Coolant for a band saw's blade leaves a tap through this last piece of pipe. It starts in a compression fitting for 6 mm pipe that points straight down and takes 9 mm of it. From the fitting's mouth, the pipe must lead to an 8 mm hole in the flat top of the blade guide, 24 mm to one side and 62 below. Two M10 pins with nuts stand on that top, 11 mm to the same side and 11.4 mm in front of and behind the pipe's plane, up to 16 mm high. The pressure is only 0.2 bar, and 1,500 pipes are needed each year.

Copper pipe of 6 × 1 mm fits the compression fitting, resists the coolant and can be corrected by hand if the jet is a little off. At 0.2 bar the wall has nothing to carry.

One bend is enough. The pipe drops straight for about 14 mm, of which 9 sit in the fitting, because its ring must grip a round, straight length. Then it turns by 25.5° and runs straight to a point 21 mm to the side and 60 below the mouth. The bend's radius of 50 is over eight times the diameter, so the pipe won't flatten.

The middle of its end stands 2 mm above the guide's top. The middle of the jet meets that top about 2 mm from the centre of the hole, and the slant carries it inward. On its way the pipe passes between the two pins without touching them or their nuts.

CAD program (CadQuery, mm):

```python
"""Nozzle. The middle of the fitting's mouth lies at x = -10, z = -18; z points up, and the guide's hole lies toward -x."""

import math

import cadquery as cq

UNION_L, PIPE_D, PIPE_WALL, PIPE_IN = 18, 6, 1, 9
ELBOW_X = 10
NOZZLE, NOZZLE_R = [(-ELBOW_X, PIPE_IN - UNION_L), (-ELBOW_X, -34), (-31, -78)], 50  # (x, z)


def piped(points, radius, diameter, bore=0):
    """Sweeps a rod or tube along three points in XZ, with a bend of that radius."""
    start, corner, end = [cq.Vector(*p) for p in points]
    d1, d2 = (corner - start).normalized(), (end - corner).normalized()
    setback = radius * math.tan(d1.getAngle(d2) / 2)
    bend_start, bend_end = corner - d1 * setback, corner + d2 * setback
    path = (
        cq.Workplane("XZ")
        .moveTo(start.x, start.y)
        .lineTo(bend_start.x, bend_start.y)
        .tangentArcPoint((bend_end.x, bend_end.y), relative=False)
        .lineTo(end.x, end.y)
    )
    section = cq.Workplane(
        cq.Plane(origin=(start.x, 0, start.y), normal=(d1.x, 0, d1.y))
    ).circle(diameter / 2)
    if bore:
        section = section.circle(bore / 2)
    return section.sweep(path)


result = piped(NOZZLE, NOZZLE_R, PIPE_D, PIPE_D - 2 * PIPE_WALL)
```
